The tool axis of a robot wrist is driven by a motor behind the elbow, more than a metre away. We need the shaft between them. Measure from its rear end.

- Rear: it plugs into the motor's hollow shaft, an involute socket with 23 teeth, module 0.6, 25°, 30 mm deep. The motor must pull off by itself.
- Front: a mitre gear of 15 mm bore with a 5 mm keyway, 27 mm long, ends at 1,138 mm. Two ball bearings round the gear locate the shaft lengthwise.
- Between: needle bearings without inner rings, for a 15 mm shaft, at 239 to 255 and 736 to 752 mm, and an oil seal for 15 mm at about 965 mm.

It turns at up to 4,300 rpm, with 3.1 N m from the drive and 4 N m when the brake closes. It warms up by some 40 K, in an aluminium arm. 400 a year.

Torque is no issue here: 4 N m makes 12 MPa at the thinnest place. Whirl and wear matter. From middle to middle of the needle bearings the span is 497 mm, where a 15 mm steel bar whirls at about 7,400 rpm if taken as hinged, well above 4,300.

The needles and the seal's lip run directly on the shaft, so it needs a hard, ground surface. I cut it from 5/8 inch bar of C45, induction harden it between its ends and grind it to 15.0 mm.

The front 40 mm are ground 0.012 mm larger, for a tight gear, with a keyseat 25 mm long. At the rear a spline 24 mm long is hobbed, with a relief of 12.1 mm behind it for the hob's run-out. That end slides in the motor, so the motor pulls off, and the difference in growth between steel and aluminium loads no bearing.

CAD program (CadQuery, mm):

```python
"""A6 shaft, which drives the tool axis. It lies along z, with its rear end at z = -255 and its front end at z = 883: add 255 to a z to measure from the rear end."""

import math
import cadquery as cq

ARM_L = 1020
SNUG = 0.012
KEY = {5: (5, 3), 6: (6, 3.5), 10: (8, 5)}  # DIN 6885 by width: height, depth in the shaft
HK1516 = (15, 21, 16)
SPLINE_MODULE = 0.6
SPLINE_ANGLE = 25
SPLINE_PLAY = 0.04
HOB_RUN_OUT = 8


def polar(radius, angle):
    return radius * math.cos(math.radians(angle)), radius * math.sin(math.radians(angle))


def spline_sizes(count):
    """Diameters: over the teeth, and of the relief behind them."""
    return [round(SPLINE_MODULE * (count + teeth) + more, 1) for teeth, more in ((2, 0), (-2.5, -0.2))]


BELT_PITCH = 5
SIDE_TEETH = 44
SIDE_BELT_TEETH = 120
APEX = -(SIDE_BELT_TEETH - SIDE_TEETH) * BELT_PITCH / 2  # where both mitre pairs meet, from the wrist centre
MITRE_BACK = 53
BAR = 15.88  # 5/8 inch bar; between its ends it is hardened and ground for the needles and the seal
ENDS = (-255, ARM_L + APEX + MITRE_BACK)
SHAFT_D = 15
KEY_W, KEY_AT = 5, (856, 881)
TEETH = 23
SPLINE_X = (ENDS[0], ENDS[0] + 24)
RELIEF_X = (SPLINE_X[1], SPLINE_X[1] + HOB_RUN_OUT)  # the floor of the hob's relief
END_CHAMFER = 1
RELIEF_R = 3


def tooth_gap(module, teeth, backlash, angle=20):
    """One involute gap, on +x: its flank from the root to beyond the tip."""
    pitch, slant = module * teeth / 2, math.radians(angle)
    base, root = pitch * math.cos(slant), pitch - 1.25 * module

    def flank(r):
        lean = math.acos(min(base / r, 1))
        return polar(r, math.degrees((math.pi * module / 2 + backlash) / (2 * pitch) + math.tan(lean) - lean - math.tan(slant) + slant))

    return [flank(r) for r in (root, max(base, root + 0.3 * module), root + 1.25 * module, root + 2.35 * module)]


tip_d, relief_d = spline_sizes(TEETH)
tip_r, race_r, seat_r = tip_d / 2, HK1516[0] / 2, (SHAFT_D + SNUG) / 2
end_r = BAR / 2 - END_CHAMFER
hub = ENDS[1] - 40

# the spline's blank, the needles' raceway and the seat
shaft = (
    cq.Workplane("XZ")
    .polyline([
        (0, ENDS[0]),
        (end_r, ENDS[0]),
        (tip_r, ENDS[0] + tip_r - end_r),
        (race_r, hub),
        (seat_r, hub),
        (seat_r, ENDS[1] - (seat_r - end_r)),
        (end_r, ENDS[1]),
        (0, ENDS[1]),
    ])
    .close()
    .revolve(360, (0, 0, 0), (0, 1, 0))
)

# the hob's relief
relief = (
    cq.Workplane("XZ")
    .pushPoints([(relief_d / 2 + RELIEF_R, sum(RELIEF_X) / 2)])
    .slot2D(HOB_RUN_OUT + 2 * RELIEF_R, 2 * RELIEF_R, 90)
    .revolve(360, (0, 0, 0), (0, 1, 0))
)
shaft = shaft.cut(relief)

# the gaps of the spline; one lies on +x
upper = tooth_gap(SPLINE_MODULE, TEETH, SPLINE_PLAY, SPLINE_ANGLE)
lower = [(x, -y) for x, y in upper]
gap = (
    cq.Workplane("XY", origin=(0, 0, SPLINE_X[0]))
    .moveTo(*lower[0])
    .lineTo(*lower[1])
    .threePointArc(lower[2], lower[3])
    .threePointArc((upper[3][0] + SPLINE_MODULE, 0), upper[3])
    .threePointArc(upper[2], upper[1])
    .lineTo(*upper[0])
    .close()
    .extrude(SPLINE_X[1] - SPLINE_X[0])
)
for i in range(TEETH):
    shaft = shaft.cut(gap.rotate((0, 0, 0), (0, 0, 1), i * 360 / TEETH))

# keyseat on +x
keyseat = (
    cq.Workplane(cq.Plane(
        origin=(SHAFT_D / 2 - KEY[KEY_W][1], 0, sum(KEY_AT) / 2),
        xDir=(0, 0, 1),
        normal=(1, 0, 0),
    ))
    .slot2D(KEY_AT[1] - KEY_AT[0], KEY_W)
    .extrude(KEY[KEY_W][1] + 2)
)

result = shaft.cut(keyseat)
```
